- Presses a sliding support against a round post, so that the support stays at its height until the owner slackens it.
- Datum: the post's axis, level with the support's top; y points toward the support.
- Post: 30 mm across. This part bears on it from the −y side.
- Support: 40 mm high, with two 6.6 mm holes at x = ±26, 20 mm below the datum. M6 × 55 button-head screws run through both parts to lock nuts on the support's far face at y = 28.
- Tightened to 3 N m each, by a key from the −y side.
- Room: 85 mm round the axis, where gun barrels begin.
- Indoors, handled by the owner, so no sharp corners.
- 600 a year.

Each screw pulls about 3 / (0.2 × 0.006) = 2,500 N, so the post pushes back with 5,000 N in the middle of a 52 mm span. That is 65 N m of bending. A flat 3 mm strip 40 mm high would see over 1,000 MPa and fold.

Two flanges turned away from the post make it a channel 20 mm deep, and the stress falls to about 112 MPa. S355 leaves ample margin. The web stays flat toward the post and touches it along a line, so it needs no fitted curve.

The 90 mm length gives the holes room, and 40 mm of height matches the support. Screw heads sit between the flanges, open to the key. The corners of the flanges are rounded to 5 mm. The part is laser-cut, bent, tumbled and powder coated.

The part in CadQuery (millimetres):

```python
"""Clamp."""

import cadquery as cq

T = 3                                   # sheet thickness
POST_D = 30
COLLAR_L = 90
COLLAR_H = 40
CLAMP_SPAN, CLAMP_LEG = 52, 20          # its two screws are tightened to 3 N m

web = -POST_D / 2
tip = -POST_D / 2 - CLAMP_LEG

# space between the legs, with the inside of the bends
inside = (
    cq.Workplane("XY", origin=(0, tip, T - COLLAR_H))
    .box(COLLAR_L, CLAMP_LEG - T, COLLAR_H - 2 * T, centered=(True, False, False))
    .edges("|X and >Y").fillet(T)
)

result = (
    cq.Workplane("XY", origin=(0, tip, -COLLAR_H))
    .box(COLLAR_L, CLAMP_LEG, COLLAR_H, centered=(True, False, False))
    .edges("|X and >Y").fillet(2 * T)
    .cut(inside)
    # corners of the legs
    .edges("|Z and <Y").fillet(5)
    # screw holes
    .copyWorkplane(cq.Workplane("ZX", origin=(0, web, -COLLAR_H / 2)))
    .pushPoints([(0, s * CLAMP_SPAN / 2) for s in (-1, 1)])
    .hole(6.6, T)
)
```
